Two of these pistons work back to back in one greased bore of 12 mm H7, and each closes one finger of an air gripper. At 1,500 grippers a year that makes 3,000.

Datum: the middle plane between the two. Air at up to 8 bar enters there and must reach the whole inner face, even with both pistons home. The finger touches the outer face with an aluminium crown, 4 mm in radius and 7.2 mm wide, between 0.6 mm below and 1.2 mm above the axis, with 85 N. That face stands 8.1 mm from the datum at home and moves 6.1 mm outward. The bore's full round ends 12.0 mm from the datum at its shortest and 13.2 mm at its longest.

The piston carries a 9 x 12 x 2.1 lip seal, which must never leave the full bore, and a 6 x 3 mm magnet that a switch outside the bore reads.

Acetal slides well in a greased aluminium bore and does not shield the magnet. All the working surfaces are round about one axis, so the piston is turned from rod.

It is 8 mm long, which fills the space from the middle plane to the finger, and 11.9 mm in diameter, for 0.05 mm of play all round. The seal groove, 9 mm in diameter, ends 5.1 mm from the inner end. At full travel that is 11.3 mm from the middle, still 0.7 mm inside the shortest part of the bore.

A boss of 7.5 mm, 0.3 mm high, keeps the two inner faces apart so that air reaches them at once. The magnet goes in from this end and snaps behind a 5.75 mm lip into a 6.15 mm seat, without glue.

Behind the seat 3 mm of solid acetal takes the finger's push. The crown's line contact peaks at about 55 MPa, which acetal bears locally.

The model, in FreeCAD:

```python
"""Piston, drawn along z from its inner end, with z outward to the finger. At home that end stands 0.1 mm from the middle plane."""

import math

import FreeCAD as App
import Part
from FreeCAD import Vector

EDGE = 0.3  # edge break and lead-in
BORE_D = 12
PISTON_D = BORE_D - 0.1
PISTON_L = 8
PISTON_NOSE_R = 0.5
BOSS_D = 7.5  # keeps the air chamber open when both pistons are home
BOSS_L = 0.3
GROOVE_D = 9
GROOVE_W = 2.5
GROOVE_Z = 2.6
MAGNET_T = 3
MAGNET_SEAT_D = 6.15
MAGNET_SEAT_DEPTH = 5
MAGNET_LIP_D = 5.75  # the magnet snaps in behind it, turned so that the two magnets attract each other
MAGNET_LIP_RAMP = 0.45
MAGNET_LIP_Z = MAGNET_SEAT_DEPTH - MAGNET_T - MAGNET_LIP_RAMP / 3  # the ramp ends beside the magnet's chamfer

r, seat, lip = PISTON_D / 2, MAGNET_SEAT_D / 2, MAGNET_LIP_D / 2
points = [
    (r - PISTON_NOSE_R, PISTON_L), (0, PISTON_L),
    (0, MAGNET_SEAT_DEPTH), (seat, MAGNET_SEAT_DEPTH), (seat, MAGNET_LIP_Z + MAGNET_LIP_RAMP), (lip, MAGNET_LIP_Z), (lip, 2 * EDGE), (lip + EDGE, 0),
    (BOSS_D / 2, 0), (BOSS_D / 2, BOSS_L), (r - EDGE, BOSS_L), (r, BOSS_L + EDGE),
    (r, GROOVE_Z), (GROOVE_D / 2, GROOVE_Z), (GROOVE_D / 2, GROOVE_Z + GROOVE_W), (r, GROOVE_Z + GROOVE_W),
    (r, PISTON_L - PISTON_NOSE_R),
]
outline = Part.makePolygon([Vector(x, 0, z) for x, z in points])
bulge = PISTON_NOSE_R * (1 - math.sqrt(0.5))
nose = Part.Arc(
    Vector(r, 0, PISTON_L - PISTON_NOSE_R),
    Vector(r - bulge, 0, PISTON_L - bulge),
    Vector(r - PISTON_NOSE_R, 0, PISTON_L),
).toShape()
section = Part.Face(Part.Wire(outline.Edges + [nose]))
piston = section.revolve(Vector(0, 0, 0), Vector(0, 0, 1), 360)

result = piston
Part.show(result)
```
